A cast acrylic hull tube, 184.15 mm in diameter, lies in a plastic saddle and must neither slide along nor roll. Design the piece under the tube that locks the two together. The tube can't be drilled.

Heights are measured down from the tube's lowest line. The saddle is 25 mm thick along the tube. Its seat lies 2.8 down and its underside 24 down. A notch 10.4 wide runs through the saddle's full thickness at the keel, with its floor 11.5 down and 3.5 mm corner radii.

When the vehicle is lifted at 30 degrees, the 15 kg hull pushes along with 75 N. Someone tightening plugs may twist it with 3 N m. The hull must still lift straight out. We need one a year.

With drilling ruled out, cement is the way to hold on to the tube, so the key is acrylic too. It is 50 long, 18 high and 10 thick. I rout it from 12 mm sheet, because a laser-cut edge would craze under the cement, and mill its faces down to 10. Cast sheet sold as 10 can be over 1 mm off, and the notch has only 0.4 to spare.

It is cut like a halved joint. A 6 mm web lies in the saddle's notch with 0.2 of play each side and stops rolling. The 3 N m is about 31 N there, on 25 x 3.2 mm of contact. Two legs reach down past the saddle's faces, again with 0.2 of play, and stop sliding.

The legs bear on the saddle below the notch's floor, from 11.5 to 18 down. Each leg is 12.3 wide, so 75 N at 8.75 mm below the web gives 2.6 MPa. The bond, 50 x 10, sees 0.15 MPa in shear. The same 75 N acts 14.75 mm below it, and so pulls at one end with 0.27 MPa. The key's flat top stands 0.14 mm off the round tube along both sides, so the cement must be a thick, gap-filling acrylic one; a thin solvent would hold only along the middle. Nothing hooks under the saddle, so the hull lifts out.

The part in CadQuery (millimetres):

```python
"""Hull key."""

import cadquery as cq

SADDLE_T = 25
HULL_KEY, KEY_WEB, KEY_CORNER, KEY_PLAY = (50, 18, 10), 6, 3, 0.2  # cemented under the tube, it is halved into the saddle: the hull neither rolls nor slides

long, high, thick = HULL_KEY

notch = (
    cq.Workplane("XY", origin=(0, -KEY_WEB - high, 0))
    .box(SADDLE_T + 2 * KEY_PLAY, high, thick, centered=(True, False, True))
    .edges("|Z")
    .fillet(KEY_CORNER)
)

key = (
    cq.Workplane("XY", origin=(0, -high, 0))
    .box(long, high, thick, centered=(True, False, True))
    .edges("|Z and <Y")
    .fillet(KEY_CORNER)
    .cut(notch)
)

result = key
```
